Seal for the removable cover of a small gear case that sits partly under water in a boat.

- The case has a groove 2.8 mm wide and 2 mm deep; the cover is a flat 3 mm metal plate that closes metal to plastic.
- Datum: output shaft axis. The groove's centre line follows arcs of 32.4 mm radius about (0, 0), 28.4 about (−34.4, 0) and 19.6 about (−64.8, 0), joined by tangents.
- Four small screws outside the groove: (−75, ±22) and (21.5, ±31). They bite in plastic and cannot pull hard.
- Up to 14 mm head of fresh water outside; dry gears inside.
- The cover comes off for service.
- Ten a year, plus spares.

The head is tiny, 14 mm of water, but four screws in plastic must close the whole joint. That calls for a soft seal, so I take closed-cell foam.

The strip is 2 mm wide and 3 mm thick. The closed groove squeezes it to 2 mm, by a third. Its section, 6 mm², is more than the groove's 5.6 mm². Foam gives up volume and goes in; solid rubber of that size would hold the cover open. The 0.4 mm left on each side lets it drop in without stretching.

It is one closed loop along the groove's centre line, so there is no joint to leak. A laser cuts it from 3 mm sheet, which needs no die for ten a year. The sheet must be free of chlorine, such as pure EPDM foam: neoprene and PVC foams give off hydrogen chloride under the laser.

The model, in FreeCAD:

```python
"""Case gasket."""

from math import asin, cos, pi, sin
import FreeCAD as App
import Part
from FreeCAD import Vector

SIDES = {"right": 1, "left": -1}
HANDS = tuple(SIDES.values())
GASKET_T = 3
CHAIN_PITCH = 12.7
CHAIN_LINKS = 48
SPROCKET_TEETH = 20
TRACK_SPAN = (CHAIN_LINKS - SPROCKET_TEETH) / 2 * CHAIN_PITCH
IDLER_Y = 124
DRIVE_Y = IDLER_Y + TRACK_SPAN
MODULE = 0.8
PINION_TEETH, FIRST_GEAR_TEETH, LAYSHAFT_TEETH, FINAL_GEAR_TEETH = 17, 59, 17, 69
LAY_Y = DRIVE_Y - MODULE * (LAYSHAFT_TEETH + FINAL_GEAR_TEETH) / 2
MOTOR_Y = LAY_Y - MODULE * (PINION_TEETH + FIRST_GEAR_TEETH) / 2
GEAR_ROOM = [(MOTOR_Y - DRIVE_Y, 17), (LAY_Y - DRIVE_Y, 25.8), (0, 29.8)]  # each shaft's x from the output shaft, and the radius round it
CASE_SEAL = 2.6
CASE_GASKET_HALF = 1


def gear_room(grow=0):
    """An arc round each of the three shafts, with tangents between them."""
    circles = [(y, r + grow) for y, r in GEAR_ROOM]
    leans = [asin((r1 - r0) / (y1 - y0)) for (y0, r0), (y1, r1) in zip(circles, circles[1:])]

    def on(k, lean, s=1):
        return Vector(circles[k][0] - circles[k][1] * sin(lean), s * circles[k][1] * cos(lean), 0)

    def side(s):
        return [
            Part.LineSegment(on(0, leans[0], s), on(1, leans[0], s)).toShape(),
            Part.Arc(on(1, leans[0], s), on(1, sum(leans) / 2, s), on(1, leans[1], s)).toShape(),
            Part.LineSegment(on(1, leans[1], s), on(2, leans[1], s)).toShape(),
        ]

    first = Part.Arc(on(0, leans[0]), on(0, pi / 2), on(0, leans[0], -1)).toShape()
    last = Part.Arc(on(2, leans[1], -1), on(2, -pi / 2), on(2, leans[1])).toShape()
    right, left = [side(s) for s in HANDS]
    return Part.Face(Part.Wire([first] + left + [last] + right[::-1]))


def case_seal(half):
    return gear_room(CASE_SEAL + half).cut(gear_room(CASE_SEAL - half))


result = case_seal(CASE_GASKET_HALF).extrude(Vector(0, 0, GASKET_T))
Part.show(result)
```
